Four AAA cells lie side by side in a toy's battery bay, alternately turned, and must be joined in series. This part links the plus pole of one cell to the minus pole of the next.
- Cell pitch is 11 mm; the cells' axes lie 5.3 mm over the bay's floor.
- It stands against the bay's end wall, between two plastic ribs 20.7 mm apart that reach 1 mm out from the wall. The door closes 10.8 mm over the floor.
- A wire spring of 4 mm diameter is soldered to it at the minus pole and presses with up to 4.6 N.
- Current is 3 A at most.
- It must stay in place when cells are changed, and must not rust from handling.
- 300,000 a year.

At 300,000 a year a flat blank from a stamping die is the cheapest contact there is, and nothing here needs a bend. The plate is 20.8 mm wide, 10.4 mm high and 0.4 mm thick. It spans both cells and ends 0.4 mm under the door.

Plain DC01 steel is enough: over the 11 mm between the poles it has about 0.3 mΩ, so 3 A lose only 1 mV. Nickel plating keeps rust off and takes solder for the spring.

It is pushed down between the ribs with no other fastening. A barb on each edge, 3 mm over the floor, stands out by 0.2 mm and bites into the plastic, so the plate stays when a cell is pulled out. The barb's long slope points down and its short one up, so it goes in more easily than it comes out. Corners are rounded by 0.4 mm. At 0.4 mm the plate leaves the ribs 0.6 mm proud of it.

The model, in build123d:

```python
"""Bridge contact."""

from build123d import *

CELL_PITCH = 11
CONTACT_T, CONTACT_H, CONTACT_TAG, CONTACT_BARB = 0.4, 10.4, (3, 6), 0.2


def contact_outline(cells):
    """A plate for so many cells, standing on the bay's floor, with a barb on each edge; one for a single cell has a solder tag."""
    half = (cells * CELL_PITCH - 1.2) / 2
    tag = [(-CONTACT_TAG[0] / 2, 0), (-CONTACT_TAG[0] / 2, -CONTACT_TAG[1]), (CONTACT_TAG[0] / 2, -CONTACT_TAG[1]), (CONTACT_TAG[0] / 2, 0)]
    edge = [(half, 0), (half, 1.5), (half + CONTACT_BARB, 3), (half, 3.5), (half, CONTACT_H)]
    return [*edge, *((-x, y) for x, y in edge[::-1]), *(tag if cells == 1 else [])]


cells = 2

with BuildPart() as plate:
    with BuildSketch() as flat:
        Polygon(*contact_outline(cells), align=None)
        fillet(flat.vertices(), 0.4)
    extrude(amount=CONTACT_T)

result = plate.part
```
